- Plain bearing between a free wheel and a 2.5 mm stainless rod; no lubricant, some household dust.
- Datum: outer end of the wheel's hub, outward positive.
- The hub is ABS. Its bore is 4.8 mm, narrowing to 4.7 mm at −9 mm, where a shoulder ends it. A groove 1.4 mm wide and 1 mm deep crosses its end, which is 7.6 mm wide.
- A trim disc covers the hub from 0.2 to 1.4 mm, with a hexagonal hole 5.4 mm across flats.
- A collar on the rod stops the wheel at 1.55 mm.
- Load: 0.3 N running at 200 rpm; 15 N for a moment when the car is pressed down.
- Two a car, so 12,000 a year.

Dry running on steel calls for PA6, which wears slowly without grease. The pressure is low: 15 N ÷ (2.5 × 10.4 mm) = 0.6 MPa on average under the hardest push.

I use the full depth of the hub's bore and the disc's thickness as well. That makes the bearing 10.4 mm long and limits the wheel's wobble. The bore is 2.7 mm at the datum and tapers slightly for the core pin, from about 2.9 mm inside to 2.7 mm at the outer end.

The stem is 4.88 mm in diameter, a 0.08 mm press in the hub, with a chamfer to start it. Two ears in the groove, 7.2 mm tip to tip, stop it turning, and the disc shuts them in. The hexagon at the end, 4.3 mm across flats, stands in the disc's hole with a gap of 0.55 mm all round and is the face that meets the collar.

CAD program (build123d, mm):

```python
"""Hub bush."""

import math
from build123d import *

HANGING = (Align.CENTER, Align.CENTER, Align.MAX)
BORE_DRAFT = 0.55
RUN_PLAY = 0.2
PRESS = 0.08
WHEEL_WIDE = 18.6
HUB_TOP = 17.2
CAP_HEX = 4.3
HUB_BORE, CAP_STEM, BUSH_STEM, EARS = 4.8, 4, 9, (7.2, 1.2, 1)
ROD_D = 2.5


def hexagon(flats, rotation=0):
    with BuildSketch() as sketch:
        RegularPolygon(flats / 2, 6, major_radius=False, rotation=rotation)
    return sketch.sketch


def section(*points):
    """A half section (r, z) to be revolved about z."""
    with BuildSketch(Plane.XZ) as sketch:
        with BuildLine():
            Polyline(*points, close=True)
        make_face()
    return sketch.sketch


def drafted(diameter, z0, z1, sized_at=None):
    """A moulded bore or journal that narrows from z0 to z1. It has its diameter at z1, or at sized_at."""
    sized_at = z1 if sized_at is None else sized_at
    slope = math.copysign(math.tan(math.radians(BORE_DRAFT)), z0 - z1)
    return section((0, z0), *[(diameter / 2 + slope * (z - sized_at), z) for z in (z0, z1)], (0, z1))


def hub_insert(diameter, stem):
    """A hexagon that stands in the trim disc's hole, on a stem that goes into the hub. The disc shuts its two ears in."""
    with BuildPart() as insert:
        Cylinder(diameter / 2, CAP_STEM, align=HANGING)
        if stem > CAP_STEM:
            revolve(drafted(diameter, -CAP_STEM, -stem, -CAP_STEM))
        chamfer(insert.edges().sort_by(Axis.Z)[0], 0.3)
        Box(*EARS, align=HANGING)
        extrude(hexagon(CAP_HEX, 90), amount=WHEEL_WIDE - HUB_TOP)
    return insert.part


with BuildPart() as bush:
    add(hub_insert(HUB_BORE + PRESS, BUSH_STEM))
    revolve(drafted(ROD_D + RUN_PLAY, -BUSH_STEM, WHEEL_WIDE - HUB_TOP, 0), mode=Mode.SUBTRACT)

result = bush.part
```
